- Pulls the moving end of a cable drag chain along with a travelling loading robot.
- Datum: the robot's centreline, its mid-length and the floor.
- Chain end: a cable clamp 136 mm wide and 20 deep, centred 540 mm out and 680 mm behind mid-length. It stands on a level face 570 mm above the floor and has two M6 screws, 120 mm apart.
- Robot: an upright steel face 437 mm behind mid-length, free for joining from 592 to 688 mm out. From it a box tube runs on rearward past the chain's end, its side 700 mm out and 426 to 676 mm above the floor.
- Load: 150 N from the chain, in any direction.
- 60 a year, painted, outdoors.

The chain's end hangs 243 mm behind the face for joining and also sits further inward, so the part is a short slanting cantilever.

A flat plate does it without a bend: 10 mm S235, laser-cut, lying level and welded by its edge to the upright face. At the clamp it is 150 mm wide and 50 deep, which leaves 7 mm beside the clamp at each end. From there it narrows to a root 84 mm wide, from 602 to 686 mm out, 14 mm clear of the tube. Fillets along its top and underside hold it. At the outer end only 2 mm of the free face are left, too little to lead the weld round, so the joint there is sealed before painting.

The root is the weakest section. The chain's 150 N, acting downward, bend it with 150 x 243 / 1,400 = 26 MPa.

The thickness also serves the clamp: two M6 threads go straight through the 10 mm, so no nuts have to be held underneath.

CAD program (CadQuery, mm):

```python
"""Tow bracket. Pulls the drag chain.

x is outward from the robot's centreline, y is forward from its mid-length, and z = 0 is the plate's underside, 560 above the floor."""

import cadquery as cq

CHAIN_CLAMP_SCREWS = 60
PORTAL_DEPTH = 850
BOGIE_COLLAR = (35, 12)
CHAIN_X = 540
CHAIN_END = -680
TOW_THICK = 10
TROUGH = (150, 40, 4, 1900)

root, half = -PORTAL_DEPTH / 2 - BOGIE_COLLAR[1], TROUGH[0] / 2
bracket = (
    cq.Workplane("XY")
    .polyline([
        (CHAIN_X - half, CHAIN_END - 25),
        (CHAIN_X + half, CHAIN_END - 25),
        (686, root),
        (602, root),
        (CHAIN_X - half, CHAIN_END + 25),
    ])
    .close()
    .extrude(TOW_THICK)
    .edges("|Z and (not >Y)")
    .fillet(8)
)
bracket = (
    bracket.copyWorkplane(cq.Workplane("XY", origin=(0, 0, TOW_THICK)))
    .pushPoints([(CHAIN_X + side * CHAIN_CLAMP_SCREWS, CHAIN_END) for side in (-1, 1)])
    .hole(6)
)

result = bracket
```
